- Closes the lower end of a small servo case and carries its control board. 100,000 a year.
- Datum: middle of the case, z up from the underside. The case must pass a 41 x 20.7 mm opening.
- Above: a metal shell, 40.3 x 20 mm, seated at z 5.5. Its inner room, 17.6 mm wide from x -3.5 to 14.1 with 0.4 mm radii in its corners, can locate this part.
- Four 2 mm screws from below at x ±17.8, y ±7.45. Heads are 3.3 mm across and 1.5 mm high, and bear at z 1.1.
- Board: 1 mm thick, 15.6 mm wide from x -0.7 to 15.6, then 10.6 mm wide to x 17.9, top face against the shell at z 5.5, two 1.3 mm holes at x 16.4, y ±3.7. A 9 x 13 mm foam pad at x 7.2 pushes it up.
- Motor: 17 mm across at x -9.58, end at z 2.4, tags down to z 1.4.
- A rubber cable grip leaves at the +x end. Its neck is 5.6 mm wide and reaches down to z 2.3.
- Loads: screw clamping and tugs on the cable. Dry use.

The part holds many small features in a tray 5.5 mm high, and 100,000 a year pays for a mould. Glass-filled nylon keeps the screw seats stiff with 1.1 mm walls at the rim.

- The base is 1 mm thick, which leaves 0.4 mm under the motor's tags.
- Corner reliefs 1.1 mm deep take most of the screw heads' height. The heads stand 0.4 mm below the underside, and the servo rests on them. Inside, thicker posts keep material above them. The screw holes are 2.3 mm.
- Four tabs, 0.8 mm high, enter the shell with 0.1 mm of play at its side walls. Sharp outer corners would overlap the radii in the corners of its room by 0.02 mm. The tabs' corners therefore have a 0.3 mm radius, which leaves 0.1 mm there too.
- Ledges end at z 4.4, so the board lies between them and the shell with 0.1 mm to spare. Two 1.2 mm pegs with chamfered tips locate it.
- The cable notch is open at the rim, so the grip drops in with the board. Its sides lean 3 degrees because the mould halves shut on each other there. Most other walls have 0.5 degree.
- The lower edge is bevelled, which helps the case into its opening.

The part in CadQuery (millimetres):

```python
"""Bottom cover."""

import math
import cadquery as cq

LENGTH, WIDTH, CORNER_R = 40.5, 20.2, 0.6  # footprint of a standard servo tray
BOTTOM_H = 5.5
WALL = 1.1
DRAFT, LIP_DRAFT, STEP_DRAFT = 0.5, 3, 10
SCREW_X, SCREW_Y = 17.8, 7.45
SCREW_HOLE = 2.3
POST_R = 1.9
LIP_H = 0.8
LIP_PLAY = 0.05
LEAD_IN = 0.3
TAB_L, TAB_T, TAB_PLAY, TAB_XS = 2, 0.7, 0.1, (-2.4, 13)  # tabs that enter the shell
TAB_R = 0.3  # keeps TAB_PLAY at the 0.4 radii in the corners of the shell's room
EDGE = 0.15  # chamfer round the tabs' tips, and the margin for picking edges
BEVEL_H, BEVEL_IN, BEVEL_BLEND = 2.2, 0.8, 3
RELIEF_X, RELIEF_Y, RELIEF_H = 15.3, 5, 1.1
BASE_T = 1
NOTCH_W = 5.6
NOTCH_H = 3.2
LEDGE_L, LEDGE_Y, LEDGE_XS, LEDGE_PLAY = 0.8, 7, (0.4, TAB_XS[1]), 0.1  # the board lies between these and the shell
PEG_X = 16.4
PEG_Y = 3.7
PEG_D = 1.2
PEG_H = 2.1
PEG_FOOT_D = 2
SHELL_INSET = 0.1
SHELL_WALL = 1.2
CASE_SCREW = (2, 30, 3.3, 1.5)
BOARD_T = 1
Z_BOTTOM = CASE_SCREW[3] - RELIEF_H
Z_SHELL = Z_BOTTOM + BOTTOM_H
Z_BOARD = Z_SHELL - BOARD_T
ROOM_L, ROOM_W = LENGTH - 2 * WALL, WIDTH - 2 * WALL
SHELL_ROOM_W = WIDTH - 2 * (SHELL_INSET + SHELL_WALL)


def up(z):
    return cq.Workplane("XY", origin=(0, 0, z))


def down(z):
    return cq.Workplane(cq.Plane((0, 0, z), (1, 0, 0), (0, 0, -1)))


def corner_blocks(plane, height, x, y, radius, angle):
    """Four drafted blocks that fill the corners of the case beyond x and y, each rounded toward the middle."""
    size = WIDTH / 2
    plan = (
        cq.Sketch()
        .rarray(2 * x + size, 2 * y + size, 2, 2)
        .rect(size, size)
        .reset()
        .vertices()
        .fillet(radius)
        .reset()
    )
    return plane.placeSketch(plan).extrude(height, taper=angle)


def corner_posts(plane, height, reach=POST_R, angle=DRAFT):
    return corner_blocks(plane, height, SCREW_X - reach, SCREW_Y - reach, reach, angle)


def shell_tabs(plane):
    """Four tabs that locate a moulding in the shell's board room."""
    outer_y = SHELL_ROOM_W / 2 - TAB_PLAY
    plan = (
        cq.Sketch()
        .push([(x, side * (outer_y - TAB_T / 2)) for x in TAB_XS for side in (-1, 1)])
        .rect(TAB_L, TAB_T)
        .reset()
        .vertices()
        .fillet(TAB_R)
        .reset()
    )
    return plane.placeSketch(plan).extrude(LIP_H, taper=LIP_DRAFT).edges(">Z").chamfer(EDGE)


def tab_pillars(plane):
    """The thickenings of the side walls on which those tabs stand."""
    return plane.pushPoints(
        [(x, side * (SHELL_ROOM_W / 2 - TAB_PLAY)) for x in TAB_XS for side in (-1, 1)]
    ).rect(TAB_L + 2 * LIP_PLAY, 2 * (TAB_T + LIP_PLAY))


def lead_notch():
    """The notch for the strain relief. Its sides lean, because the mould's halves shut on each other there."""
    return (
        down(BOTTOM_H)
        .center((LENGTH - WALL) / 2, 0)
        .rect(3 * WALL, NOTCH_W)
        .extrude(NOTCH_H, taper=LIP_DRAFT)
    )


side_in = (BOTTOM_H - BEVEL_H) * math.tan(math.radians(DRAFT))
ledge_h = Z_BOARD - LEDGE_PLAY - Z_BOTTOM

bevel = (
    down(BEVEL_H)
    .rect(LENGTH - 2 * side_in, WIDTH - 2 * side_in)
    .extrude(BEVEL_H, taper=math.degrees(math.atan(BEVEL_IN / BEVEL_H)))
)
cover = (
    down(BOTTOM_H)
    .rect(LENGTH, WIDTH)
    .extrude(BOTTOM_H - BEVEL_H, taper=DRAFT)
    .union(bevel)
)
cover = cover.edges().filter(lambda e: abs(e.Center().z - BEVEL_H) < EDGE).fillet(BEVEL_BLEND)
cover = cover.edges().filter(lambda e: e.BoundingBox().zlen > EDGE).fillet(CORNER_R)

# corner reliefs for the screw heads
cover = cover.cut(corner_blocks(up(0), RELIEF_H, RELIEF_X, RELIEF_Y, POST_R, STEP_DRAFT))

# pillars along the walls carry the tabs, and ledges stand under the board
pillars = tab_pillars(up(BASE_T)).extrude(BOTTOM_H - BASE_T, taper=DRAFT)
ledges = (
    up(BASE_T)
    .pushPoints([(x, side * (LEDGE_Y + WIDTH / 2) / 2) for x in LEDGE_XS for side in (-1, 1)])
    .rect(LEDGE_L, WIDTH / 2 - LEDGE_Y)
    .extrude(ledge_h - BASE_T, taper=DRAFT)
)
room = (
    down(BOTTOM_H)
    .rect(ROOM_L, ROOM_W)
    .extrude(BOTTOM_H - BASE_T, taper=DRAFT)
    .edges("<Z")
    .chamfer(BEVEL_IN / 2)
    .cut(corner_posts(up(BASE_T), BOTTOM_H))
    .cut(corner_posts(up(BASE_T), RELIEF_H, POST_R + WALL, STEP_DRAFT))
    .cut(pillars)
    .cut(ledges)
)

peg_places = [(PEG_X, PEG_Y), (PEG_X, -PEG_Y)]
peg_feet = up(BASE_T).pushPoints(peg_places).circle(PEG_FOOT_D / 2).extrude(ledge_h - BASE_T)
pegs = (
    up(ledge_h)
    .pushPoints(peg_places)
    .circle(PEG_D / 2)
    .extrude(PEG_H)
    .edges(">Z")
    .chamfer(LEAD_IN)
)

screw_holes = (
    down(BOTTOM_H)
    .rarray(2 * SCREW_X, 2 * SCREW_Y, 2, 2)
    .circle(SCREW_HOLE / 2)
    .extrude(BOTTOM_H, taper=DRAFT)
)

result = (
    cover.cut(room)
    .union(shell_tabs(up(BOTTOM_H)))
    .union(peg_feet)
    .union(pegs)
    .cut(screw_holes)
    .cut(lead_notch())
)
```
